- Encloses a voice coil's slider, guides it and closes the coil's magnetic circuit. 200 a year.
- Datum: front end; angles from the guide roller, counter-clockwise as seen from the rear.
- Clamped lengthwise between two plates 40.5 mm apart, and centred by spigots of 13.97 mm, 1.5 long in front and 1.2 behind.
- A second sleeve stands 18 mm away, centre to centre.
- The channel around the front 25 mm comes within 8.5 mm of the axis.
- Polymer liner: 14 mm outside, 35 long, from 1.8 mm; a 2.4 mm nub at 21.3 mm and 206 degrees locks it.
- Roller, 9 mm across: travels from 7.5 to 19.5 mm and stops the slider from turning.
- Read head at 18 mm and 75 degrees: nose 6.94 x 3.94 mm with round ends, M1.6 screws 5.7 mm before and behind.
- A 2.5 mm dowel at 180 degrees stands 2 mm into the rear end.

Because the sleeve carries the coil's return flux, it has to be steel. It is turned from S235, with bore and outside in one chucking, and chromed.

The bore is 14 mm, for liner and spigots alike. A 1 mm wall makes it 16 mm outside and leaves 2 mm to the neighbour, but only 0.5 mm to the channel, so the wall can't grow outward.

The openings are milled through one wall:

- **Roller slot:** 9.03 mm wide, so the 9 mm roller has only 0.03 mm of play. It lets the roller run at least 1 mm past each end of its travel, so the slot never acts as the stop.
- **Window:** 7 x 4 mm, close enough to the read head's nose to locate it. The screws only hold it.
- **Notch:** 2.6 mm wide and 3 mm deep at the rear. The dowel in it fixes the sleeve's angle, and so the roller's.
- **Hole:** 2.5 mm, into which the liner's nub snaps.

The model, in CadQuery:

```python
"""Guide sleeve."""

import math
import cadquery as cq

LEAD = 0.3
SLIP = 0.03
REAR_PLATE_X = 175
PLATE_T = 4
BARREL_D = 16  # outside diameter
SLEEVE_X = REAR_PLATE_X + PLATE_T
SCALE_ANGLE = 75
END_PLATE_X, END_PLATE = 219.5, (37, 20, 2)
SLEEVE_L, SLEEVE_BORE = END_PLATE_X - SLEEVE_X, 14
ROLLER = (3, 4.9, 7.3, 9, 2.5)  # MR93
SLOT_W, SLOT_Z = ROLLER[3] + SLIP, (6, 20.5)
LINER_Z = 1.8
LINER_OPENING = (-43, 95)
NUB_D = 2.5
NUB_Z = 19.5
NUB_ANGLE = sum(LINER_OPENING) / 2 + 180
WINDOW_Z = 18
WINDOW = (7, 4)
READ_SCREW = 1.6
READ_SCREW_OFF = 5.7
DOWEL_D = 2.5
DOWEL_L = 4
DOWEL_ANGLE = 180


def polar(r, angle):
    return r * math.cos(math.radians(angle)), r * math.sin(math.radians(angle))


def radial(r, z, angle=0):
    """A plane at radius r whose normal points away from the axis; its x runs along the axis."""
    return cq.Plane(origin=(*polar(r, angle), z), xDir=(0, 0, 1), normal=(*polar(1, angle), 0))


DOWEL_NOTCH = (DOWEL_L - END_PLATE[2] + 1, DOWEL_D + 0.1)
READ_SCREWS = [(side * READ_SCREW_OFF, 0) for side in (-1, 1)]
CUT_DEPTH = BARREL_D / 4

sleeve = (
    cq.Workplane("XY")
    .circle(BARREL_D / 2)
    .circle(SLEEVE_BORE / 2)
    .extrude(SLEEVE_L)
    .edges(cq.selectors.RadiusNthSelector(0))
    .chamfer(LEAD)
)

roller_slot = (
    cq.Workplane(radial(BARREL_D / 2, sum(SLOT_Z) / 2))
    .slot2D(SLOT_Z[1] - SLOT_Z[0] + SLOT_W, SLOT_W)
    .extrude(-CUT_DEPTH)
)
window = (
    cq.Workplane(radial(BARREL_D / 2, WINDOW_Z, SCALE_ANGLE))
    .slot2D(*WINDOW)
    .pushPoints(READ_SCREWS)
    .circle(READ_SCREW / 2)
    .extrude(-CUT_DEPTH)
)
dowel_notch = (
    cq.Workplane(radial(BARREL_D / 2, SLEEVE_L, DOWEL_ANGLE))
    .slot2D(2 * DOWEL_NOTCH[0], DOWEL_NOTCH[1])
    .extrude(-CUT_DEPTH)
)
nub_hole = (
    cq.Workplane(radial(BARREL_D / 2, LINER_Z + NUB_Z, NUB_ANGLE))
    .circle(NUB_D / 2)
    .extrude(-CUT_DEPTH)
)

result = sleeve.cut(roller_slot).cut(window).cut(dowel_notch).cut(nub_hole)
```
